A robot's bridge spans 702 mm between two side plates, and this panel closes its rear and the rear part of its underside, hiding belt and cables; 150 a year. Take y forwards from the face where the bridge cover's rear lip lies on the panel, and z up from the bridge's lower edge. The side plates take M3 screws from outside at y = 9, z = 11 and 53, and the lip has seven M3 holes at 110 mm pitch at z = 105.5, under a cover whose top is at z = 113. Inside, a beam starts at y = 4.5 from z = 64 up, with a motor above it, a sensor on the left plate fills y = 7.5 to 13.5, z = 17.5 to 40.5, a carriage passes from y = 14, a flat cable comes up the left plate at about y = 9 to 12 and turns inwards below z = 5, and a light cable trough must be bonded to the panel's front.

The panel carries only cables, so 1.5 mm 5052 sheet is enough. It is laser-cut, bent and powder-coated to match the bridge.

The rear sheet is 110 mm high, which stops it 3 mm below the cover's top. At the bottom it turns forwards into a ledge that ends at y = 12, 2 mm short of the carriage. The ledge closes the rear part of the underside and keeps the long sheet straight. The flat front face is left free for bonding the trough.

A tab at each end turns forwards against the side plate and holds two M3 clinch nuts, so the screws go in from outside. Seven more clinch nuts take the cover's lip. At z = 105.5 they would sit 4.5 mm from the sheet's top edge, and M3 clinch nuts need 4.8 mm, or the edge may bulge. The sheet can't rise, as the cover's bend begins at its top edge. The nuts' holes are therefore at z = 105, 5 mm from the edge, and the cover's designer is asked to move the lip's seven holes down 0.5 mm to match.

The tabs end at z = 61, 3 mm below the beam, with their upper reliefs just above. Taller tabs would have to be cut back to y = 4 there to clear beam and motor. That would leave a strip only 4 mm high, and a press brake needs about 6 mm to fold this sheet. The left tab also has a cut-out round the sensor, so the sensor can sit directly on its plate. Reliefs part the tabs from the ledge's bend. From y = 4 forwards the ledge stops 4 mm short of each side plate, which lets the flat cable in on the left.

The part in OpenSCAD (millimetres):

```openscad
// Back panel. x = 0 is its middle; the brief's y = 0 and z = 0 lie at y = 3 and z = 285 here.

$fn = 96;
eps = 0.01;

SIDES = [-1, 1];
CLINCH_HOLE = 4.2;  // M3
SHEET = 1.5;  // covers: their thickness, which is also their inside bend radius
RELIEF = 1.5;  // width of a bend relief
CORNER_GAP = 0.5;
PLATE_X = 351;
BRIDGE_REAR = 1.5;
BRIDGE_LOW = 285;
BRIDGE_TOP = 398;
BACK_Y = BRIDGE_REAR + SHEET;
LEDGE_Y = 15;
BACK_TAB = [291, 346];  // the tabs end below beam and motor
BACK_TAB_Y = 18;
LIP_SCREWS = [for (i = [-3:3]) [i * 110, BRIDGE_REAR, 390]];  // 5 mm from the top edge; M3 clinch nuts need 4.8
BACK_SCREWS = [[12, 296], [12, 338]];
X_SENSOR = [13.5, 314];

end = PLATE_X - CORNER_GAP;
zone = 2 * SHEET;

// A box between two faces on each axis.
module slab(xs, ys, zs) {
    translate([min(xs), min(ys), min(zs)])
        cube([abs(xs[1] - xs[0]), abs(ys[1] - ys[0]), abs(zs[1] - zs[0])]);
}

// The unit normal to the left of the line from a to b.
function left(a, b) = [a.y - b.y, b.x - a.x] / norm(b - a);

// One face of a bent sheet, with radius r at its square bends; the outer face has r = 2 * t, the inner one r = t.
function face(points, t, r) =
    let (last = len(points) - 1, steps = $fn / 4)
    concat(
        [points[0] + (2 * t - r) * left(points[0], points[1])],
        [for (i = [1:1:last - 1])
            let (m = left(points[i - 1], points[i]),
                 n = left(points[i], points[i + 1]),
                 centre = points[i] + 2 * t * (m + n))
            for (k = [0:steps])
                centre - r * (m * cos(90 * k / steps) + n * sin(90 * k / steps))],
        [points[last] + (2 * t - r) * left(points[last - 1], points[last])]
    );

// The section of a sheet bent to the left at each of its outside corners, with an inside radius of one thickness.
module folded(outside, t) {
    inner = face(outside, t, t);
    polygon(concat(
        face(outside, t, 2 * t),
        [for (i = [len(inner) - 1:-1:0]) inner[i]]
    ));
}

module back_and_ledge() {
    difference() {
        rotate([90, 0, 90])
            linear_extrude(2 * end, center = true)
                folded([[BACK_Y, BRIDGE_TOP - zone], [BACK_Y, BRIDGE_LOW], [LEDGE_Y, BRIDGE_LOW]], SHEET);

        // bend reliefs; then the ledge's ends, cut back to pass the flat cable
        for (s = SIDES) {
            slab([s * (PLATE_X - zone - 1), s * PLATE_X],
                 [BACK_Y - eps, BACK_Y + SHEET + eps],
                 [BACK_TAB[0] - RELIEF, BACK_TAB[1] + RELIEF]);
            slab([s * (PLATE_X - zone - 1), s * PLATE_X],
                 [BACK_Y + zone + 1, LEDGE_Y + eps],
                 [BRIDGE_LOW - eps, BRIDGE_LOW + SHEET + eps]);
        }
    }
}

module tabs() {
    translate([0, 0, BACK_TAB[0]])
        linear_extrude(BACK_TAB[1] - BACK_TAB[0])
            folded([[-PLATE_X, BACK_TAB_Y], [-PLATE_X, BACK_Y], [PLATE_X, BACK_Y], [PLATE_X, BACK_TAB_Y]], SHEET);
}

difference() {
    union() {
        back_and_ledge();
        tabs();
    }

    for (spot = LIP_SCREWS)
        translate(spot)
            rotate([-90, 0, 0])
                cylinder(d = CLINCH_HOLE, h = zone + eps);

    for (s = SIDES, spot = BACK_SCREWS)
        translate([s * (PLATE_X + eps), spot[0], spot[1]])
            rotate([0, -s * 90, 0])
                cylinder(d = CLINCH_HOLE, h = SHEET + 2 * eps);

    // passes the home sensor
    slab([-PLATE_X - eps, SHEET - PLATE_X + eps],
         [X_SENSOR[0] - 3.5, BACK_TAB_Y + eps],
         [X_SENSOR[1] - 12.5, X_SENSOR[1] + 12.5]);
}
```
